We need the top sheet of a white benchtop oven cabinet, 300 a year. Measure from the middle of its outer rear edge. Two side sheets, 457 mm apart over their outer faces, each turn a 20 mm fold inward under the top, from 3 to 355 mm forward, and the top is joined to these folds. At the back, each side also has a lip 20 mm wide, whose end runs at 45° from 226.1 mm out and 3.6 mm down to 208.5 mm out and 21.2 mm down. The removable rear panel lies against the back and is held along the top by three ST4.2 tapping screws, at 0 and ±152.5 mm, 13.5 mm down. These screws also earth the bare metal panel, so they must cut into bare steel. The front must stay behind a frame face 381 mm forward. It sees room air and mild warmth, and its outside is on show.

The top has to close the gap between two sides and give the rear panel something to screw into. One laser-cut sheet of 1.2 mm DC01 with a single fold does both. It is powder coated after spot welding, since the welds need bare steel.

The flat is 454.6 mm wide, so it covers both side folds and leaves a broad overlap for the welds. It ends 380.6 mm forward, 0.4 mm behind the frame's face.

The rear edge folds down 20 mm. The lip's ends are cut at 45° to match the side lips, with about 1.6 mm between them, so scatter from the brake doesn't make the corners collide. The full-width flat starts 3 mm forward of the rear edge, which keeps the corners free for bending. Three 3.2 mm holes are pilots for the ST4.2 screws. They are plugged during powder coating, so that the screws cut into bare steel and earth the rear panel.

The part in CadQuery (millimetres):

```python
"""Shell top. Origin: the middle of the outer rear edge."""

import math
import cadquery as cq

WIDTH, HEIGHT = 457, 561
DEPTH = 381  # rear lips to front face
SHEET = 1.2  # cabinet sheet; every fold has an inside radius of one thickness
INNER_W = WIDTH - 2 * SHEET
SHELL_PLAY = 0.4
SHELL_TO = DEPTH - SHELL_PLAY
LIP = 20
FOLD_END = 3  # from the rear edge to the start of the full-width flat
MITRE_GAP = 1.5
TAP_PILOT = 3.2
REAR_SCREWS = [(k * 152.5, 547.5) for k in (-1, 0, 1)] + [(s * 216, 75 + k * 206) for s in (-1, 1) for k in range(3)]

half, mitre = INNER_W / 2 - SHEET - MITRE_GAP / math.sqrt(2), LIP - 2 * SHEET

top = (
    cq.Workplane("XY", origin=(0, FOLD_END, -SHEET))
    .box(INNER_W, SHELL_TO - FOLD_END, SHEET, centered=(True, False, False))
)

rear_fold = (
    cq.Workplane("YZ")
    .moveTo(LIP, 0)
    .lineTo(2 * SHEET, 0)
    .tangentArcPoint((0, -2 * SHEET), relative=False)
    .lineTo(0, -LIP)
    .lineTo(SHEET, -LIP)
    .lineTo(SHEET, -2 * SHEET)
    .tangentArcPoint((2 * SHEET, -SHEET), relative=False)
    .lineTo(LIP, -SHEET)
    .close()
    .extrude(half, both=True)
)
top = top.union(rear_fold)

for s in (-1, 1):  # mitres
    top = top.cut(
        cq.Workplane("XZ")
        .polyline([(s * half, -2 * SHEET), (s * half, -LIP), (s * (half - mitre), -LIP)])
        .close()
        .extrude(-SHEET)
    )

top = top.cut(
    cq.Workplane("XZ")
    .pushPoints([(x, z - HEIGHT) for x, z in REAR_SCREWS if z > HEIGHT - LIP])
    .circle(TAP_PILOT / 2)
    .extrude(-SHEET)
)

result = top
```
